A toy robot's left arm is a white hollow shell in two halves. This half faces the body and runs on the shoulder. Datum: shoulder centre, x ahead, y outward, upper arm along −z. The elbow is at z −24; from there the forearm bends 23° forward and is 23 mm long.

- Shoulder: greased acetal trunnion, 12 mm, slightly tapered, from y −11.5 to −2.
- Slip hub on its end: two dogs 4 mm wide, reaching radius 7.7, y −0.8 to 1, lifting 1 mm. They lie on a line 25.5° from z, upper end forward, and turn the arm.
- Outer half: meets at y 0; 4.4 mm bosses end at y −1.5, at (x, z) = (−7.1, 8.4) and (−1, −24); 2.2 × 8 screws from the body side.
- Fist: tongue 7 × 4 mm through the forearm's end, with a 12 mm head inside. Its 7 mm lie along y, and it is centred 0.5 mm behind the forearm's axis.
- Trim bar: web 2.4 × 8.5 mm, 5 to 13.5 mm below the elbow, in front, with a foot 4.4 mm wide inside.
- Loads: 67 N sideways, 73 mm from the axis; 90 N along the arm.
- 100,000 a year.

The sideways pull puts 67 × 73 = 4.9 N m on a bearing only 9 mm long, so the bearing governs this half. I mould it in ABS with a 1.6 mm skin and stand a sleeve round the trunnion, 15.4 mm outside and 12.2 mm bore. The bore tapers with the trunnion, which also gives the core its draft. A spine 0.9 mm thick ties the sleeve to the ball and upper arm.

The sleeve runs on to y 2.5, past the hub's dogs at full lift. Two open slots in it, 4.15 mm wide, take the dogs, so the hub can rise and slip while the arm is held.

Screw tubes behind the shoulder and at the elbow have sockets for the outer half's bosses, and a lip 0.8 mm high aligns the seam. The seam halves the openings for tongue and bar, so closing the arm traps both.

The bore's edge and the spine's end are the weak spots. I expect local yielding at full load; it needs a pull test.

The model, in CadQuery:

```python
"""Left arm inner."""

import math
import cadquery as cq


def tan(degrees):
    return math.tan(math.radians(degrees))


def polar(radius, degrees):
    return radius * math.cos(math.radians(degrees)), radius * math.sin(math.radians(degrees))


WALL = 1.6  # shells
RIB = 1.2  # half the width of the trim bar's web
DRAFT = 1  # walls along the pull, degrees
FINE = 0.6  # draft of ribs, posts and bores, degrees
LEAN = 1.5  # draft of sculpted faces at their parting, degrees
SHUT = 3  # lean of windows and slots where the mould shuts steel on steel, degrees
PLAY = 0.15  # between mouldings that sit in each other
RUN = 0.25  # between mouldings that move on each other
LEAD_IN = 0.5  # chamfer at the mouth of a socket
SKIN, LIP, LIP_PLAY = 0.8, 0.8, 0.1  # stepped seams: the wall outside the step, the lip's height and its play
BALL_R = 15.3
BALL_FLAT = 11.5
UPPER_ARM, ELBOW_BEND, FOREARM_L = 24, 23, 23
ARM_MEAN = 25.5  # the upper arms swing about this angle ahead of plumb
SLEEVE = [(-27, -9, 12, -10, 10, 2.7), (-16, -10, 12.5, -10.3, 10.3, 2.5), (-2, -10, 12.5, -10.3, 10.3, 2.1)]
SLEEVE_END = 22.5
FOREARM_FRONT = 8.7
FOREARM = [(-26, -7.7, 7.7, -8.6, 8.6, 2.8), (-17, -8.4, FOREARM_FRONT, -9, 9, 2.8), (0, -8.7, FOREARM_FRONT, -9.2, 9.2, 2.8), (7, -7, 7, -8, 8, 2.6)]
ELBOW_R, ELBOW_OUT, ELBOW_BACK = 6, 11.2, 1
BAR_FROM = 4.5
BAR_L = 11
FIST_MID = -0.5
TONGUE_T, TONGUE_W = 4, (7, 12)  # holds the fist in the wrist
THROUGH = 2.5
HEAD_HOLE = 4.7
BOSS_D = 4.4
TUBE_D = 7
SOCKET = 1.5
ARM_SCREWS = [polar(11, 130), (-ELBOW_BACK, -UPPER_ARM)]
ARM_JOINT = -SOCKET
TRUNNION_D = 12
SLIP_Y = -1.5
HUB_T, HUB_LIFT, DOG_W, DOG_Z, DOG_R = 2.5, 1, 4, 0.7, 7.7  # two dogs, outside the teeth, key the hub to the arm


def section(row, mid, slope):
    """The -y half of a level outline, widest at y = mid, leaning in by slope. n: 2 an ellipse, 3 full."""
    z, x0, x1, y0, _, n = row
    x, half, deep = (x0 + x1) / 2, (x1 - x0) / 2, y0 - mid
    lean = min(slope * abs(deep), 0.6 * half)
    fine = []
    for k in range(401):
        t = k * math.pi / 400
        rise = abs(math.sin(t)) ** (2 / n) if 0 < k < 400 else 0
        across = math.copysign(abs(math.cos(t)) ** (2 / n), math.cos(t))
        fine.append(cq.Vector(x + (half - lean * rise) * across, mid + deep * rise, z))
    run = [0]
    for a, b in zip(fine, fine[1:]):
        run.append(run[-1] + (b - a).Length)
    points = [fine[0]]
    for k in range(1, 12):
        s = run[-1] * k / 12
        i = max(j for j, r in enumerate(run) if r <= s)
        points.append(fine[i] + (fine[i + 1] - fine[i]) * ((s - run[i]) / (run[i + 1] - run[i])))
    points.append(fine[-1])
    ways = [cq.Vector(-lean, way * deep, 0).normalized() * (run[-1] / 12) for way in (1, -1)]
    curve = cq.Edge.makeSpline(points, tangents=ways, parameters=[float(k) for k in range(13)], scale=False)
    return cq.Wire.assembleEdges([curve, cq.Edge.makeLine(cq.Vector(x0, mid, z), cq.Vector(x1, mid, z))])


def even(rows):
    """Rows at even steps, on curves that pass through the given ones and never overshoot them."""
    steps = [math.hypot(b[0] - a[0], max(abs(v - u) for u, v in zip(a[1:5], b[1:5]))) for a, b in zip(rows, rows[1:])]
    rates = [[(v - u) / h for u, v in zip(a, b)] for a, b, h in zip(rows, rows[1:], steps)]
    slopes = [rates[0], *([2 * p * q / (p + q) if p * q > 0 else 0 for p, q in zip(a, b)] for a, b in zip(rates, rates[1:])), rates[-1]]
    out, count = [], 2 * len(rows) + 1
    for i in range(count):
        s, k = i * sum(steps) / (count - 1), 0
        while k < len(steps) - 1 and s > steps[k]:
            s, k = s - steps[k], k + 1
        t, h = s / steps[k], steps[k]
        out.append([(1 + 2 * t) * (1 - t) ** 2 * a + t * (1 - t) ** 2 * h * p + t * t * (3 - 2 * t) * b + t * t * (t - 1) * h * q
                    for a, b, p, q in zip(rows[k], rows[k + 1], slopes[k], slopes[k + 1])])
    return out


def inset(rows, wall):
    """The rows of the surface that lies wall inside."""
    out, signs = [], (-1, 1, -1, 1)
    for k, row in enumerate(rows):
        a, b = rows[max(k - 1, 0)], rows[min(k + 1, len(rows) - 1)]
        flare = [s * (q - p) / (b[0] - a[0]) for s, p, q in zip(signs, a[1:5], b[1:5])]
        lift = wall * math.sin(math.atan(sum(flare) / 4))
        out.append([row[0] + lift, *(v + s * (f * lift - wall * math.hypot(1, f)) for v, s, f in zip(row[1:5], signs, flare)), *row[5:]])
    return out


def sculpt(rows, wall=0):
    """The -y half of a smooth solid along z through rows. With wall: the room inside it, which reaches past the middle."""
    rows = even(inset(rows, wall) if wall else rows)
    near = [(rows[max(k - 1, 0)], rows[min(k + 1, len(rows) - 1)]) for k in range(len(rows))]
    steep = [min(math.hypot(1, (b[2] - a[2]) / (b[0] - a[0])), 4) for a, b in near]
    return cq.Workplane(obj=cq.Solid.makeLoft([section(r, wall / 4, tan(LEAN) * s) for r, s in zip(rows, steep)]))


def above(z, lean):
    """The space above a level that leans about x."""
    return cq.Workplane(cq.Plane((0, 0, z), (1, 0, 0), (0, tan(lean), 1))).rect(80, 80).extrude(80)


def post(root, tip, d, draft=FINE):
    """A round post or bore, d across at its tip and wider toward its root."""
    root = cq.Vector(*root)
    way = cq.Vector(*tip) - root
    if not draft:
        return cq.Solid.makeCylinder(d / 2, way.Length, root, way)
    return cq.Solid.makeCone(d / 2 + way.Length * tan(draft), d / 2, way.Length, root, way)


def block(x, y, z, draft):
    """A rib, pad or pocket between pairs of limits. Along y it runs from the first limit, its root, to the second, where it has these sizes."""
    root, tip = y
    length = abs(tip - root)
    grow = 2 * length * tan(draft)
    plane = cq.Plane(((x[0] + x[1]) / 2, root, (z[0] + z[1]) / 2), (1, 0, 0), (0, math.copysign(1, tip - root), 0))
    return cq.Workplane(plane).rect(x[1] - x[0] + grow, z[1] - z[0] + grow).extrude(length, taper=draft)


def about(half):
    return -half, half


def profile(origin, way):
    """A workplane for profiles turned about y: its x is the radius, its y the height, toward +y or -y by way."""
    x, z = polar(1, -50)
    out = cq.Vector(x, 0, z)
    return cq.Workplane(cq.Plane(origin, out, out.cross(cq.Vector(0, way, 0))))


def seat_hole(mouth, floor, d, draft=0, lead=LEAD_IN):
    """A blind seat for a boss or a pin, d across at its floor, with a lead-in."""
    depth = abs(floor[1] - mouth[1])
    r = d / 2 + (depth - lead) * tan(draft)
    return (
        profile(mouth, math.copysign(1, floor[1] - mouth[1]))
        .polyline([(0, -0.5), (r + lead, -0.5), (r + lead, 0), (r, lead), (d / 2, depth), (0, depth)])
        .close()
        .revolve(360, (0, 0, 0), (0, 1, 0))
    )


def tube(x, z, root, joint, seat=WALL):
    """A screw tube from the outside (root) to a socket for the other shell's boss: its body, and the holes in it."""
    holes = [post((x, root - 5, z), (x, joint - seat, z), HEAD_HOLE),
             post((x, joint - seat - 1, z), (x, joint + 1, z), THROUGH, 0),
             seat_hole((x, joint + SOCKET, z), (x, joint, z), BOSS_D + PLAY, 1)]
    return cq.Workplane(obj=post((x, root, z), (x, joint + SOCKET, z), TUBE_D)), holes


def shrunk(outline, by):
    """The face within an outline moved inward, as lines, arcs and splines."""
    edges = []
    for edge in outline.offset2D(-by)[0].Edges():
        if edge.geomType() == "OFFSET":
            steps = 2 + math.ceil(edge.Length())
            between = edge.positions([k / steps for k in range(1, steps)])
            edge = cq.Edge.makeSpline([edge.startPoint(), *between, edge.endPoint()])
        edges.append(edge)
    return cq.Face.makeFromWires(cq.Wire.assembleEdges(edges))


def seam_band(form, margin):
    """The inner part of a shell's rim, in the plane of its seam, less the gap at the gate."""
    outline = form.faces(">Y").val().outerWire()
    gap = cq.Workplane("XZ", origin=(0, 0, BALL_R)).rect(4 + 2 * RUN, 8 + 2 * RUN).val()
    return shrunk(outline, SKIN + margin).cut(shrunk(outline, WALL + 0.6 - margin), cq.Face.makeFromWires(gap))


def lip(shell, form):
    """The lip of a stepped seam: it stands on the shell's rim."""
    rim = cq.Compound.makeCompound(shell.faces(">Y").vals())
    feet = rim.intersect(seam_band(form, LIP_PLAY))
    return [cq.Solid.extrudeLinear(foot, cq.Vector(0, LIP, 0)) for foot in feet.Faces() if foot.Area() > 1]


ELBOW = cq.Location((0, 0, -UPPER_ARM), (0, 1, 0), -ELBOW_BEND)
WRIST = ELBOW * cq.Location((0, 0, -FOREARM_L))


def arm_form(wall=0):
    """The left arm's inner half: ball, sleeve and forearm."""
    sleeve = sculpt(SLEEVE, wall).intersect(above(wall - SLEEVE_END, 3))
    forearm = sculpt(FOREARM, wall).intersect(above(wall - FOREARM_L, DRAFT))
    r, flat = BALL_R - wall, BALL_FLAT - wall
    ball = (
        profile((0, 0, 0), -1)
        .moveTo(0, -wall / 4)
        .lineTo(math.sqrt(r * r - wall * wall / 16), -wall / 4)
        .threePointArc(polar(r, 25), (math.sqrt(r * r - flat * flat), flat))
        .lineTo(0, flat)
        .close()
        .revolve(360, (0, 0, 0), (0, 1, 0))
    )
    disc, out = ELBOW_R - wall, ELBOW_OUT - wall
    elbow = (
        profile((-ELBOW_BACK, 0, -UPPER_ARM), -1)
        .moveTo(0, 3)
        .lineTo(disc + 0.4, 3)
        .lineTo(disc, out - 1.2)
        .threePointArc((disc - 0.4, out - 0.4), (disc - 1.2, out))
        .lineTo(0, out)
        .close()
        .revolve(360, (0, 0, 0), (0, 1, 0))
    )
    return ball.union(sleeve).union(cq.Workplane(obj=forearm.val().moved(ELBOW))).union(elbow)


def arm_openings():
    # That half of the slot for the fist's tongue and of the window for the bar
    slot = block((FIST_MID - TONGUE_T / 2 - PLAY, FIST_MID + TONGUE_T / 2 + PLAY), (1, -TONGUE_W[0] / 2 - PLAY), (-1, WALL + 0.5), SHUT)
    window = block((FOREARM_FRONT - 2.5, FOREARM_FRONT + 1), (1, -RIB - PLAY), (-BAR_FROM - BAR_L + 2 - PLAY, -BAR_FROM - 0.5 + PLAY), SHUT)
    return [slot.val().moved(WRIST), window.val().moved(ELBOW)]


def trunnion_bore():
    # The arm's bearing, tapered like the shoulder's trunnion
    return seat_hole((0, -BALL_FLAT, 0), (0, SLIP_Y, 0), TRUNNION_D + 0.2, 0.5, 0.4)


def arm_inner():
    top = SLIP_Y + HUB_T + HUB_LIFT + LEAD_IN
    form = arm_form()
    spine = block(about(0.45), (-BALL_FLAT, SLIP_Y - 1), (2 - UPPER_ARM, BALL_R), FINE)
    shell = form.cut(arm_form(WALL).cut(spine))  # a spine ties the bearing in
    for opening in arm_openings():
        shell = shell.cut(cq.Workplane(obj=opening))
    for piece in lip(shell, form):
        shell = shell.union(cq.Workplane(obj=piece))
    shell = shell.union(cq.Workplane(obj=post((0, 1 - BALL_FLAT, 0), (0, top, 0), 2 * DOG_R)))  # sleeve round trunnion and slip hub
    within = arm_form(WALL / 2)
    for x, z in ARM_SCREWS:
        body, holes = tube(x, z, -BALL_FLAT + 0.5, ARM_JOINT)
        shell = shell.union(body.intersect(within))
        for hole in holes:
            shell = shell.cut(hole)
    shell = shell.cut(trunnion_bore()).cut(seat_hole((0, top, 0), (0, SLIP_Y - 0.5, 0), TRUNNION_D + 0.3, FINE, 0.3))
    dogs = block(about(DOG_W / 2 + PLAY / 2), (top + 1, SLIP_Y + DOG_Z - RUN), about(DOG_R + 1), FINE)
    return shell.cut(dogs.rotate((0, 0, 0), (0, 1, 0), ARM_MEAN))  # slots for the hub's dogs


result = arm_inner()
```
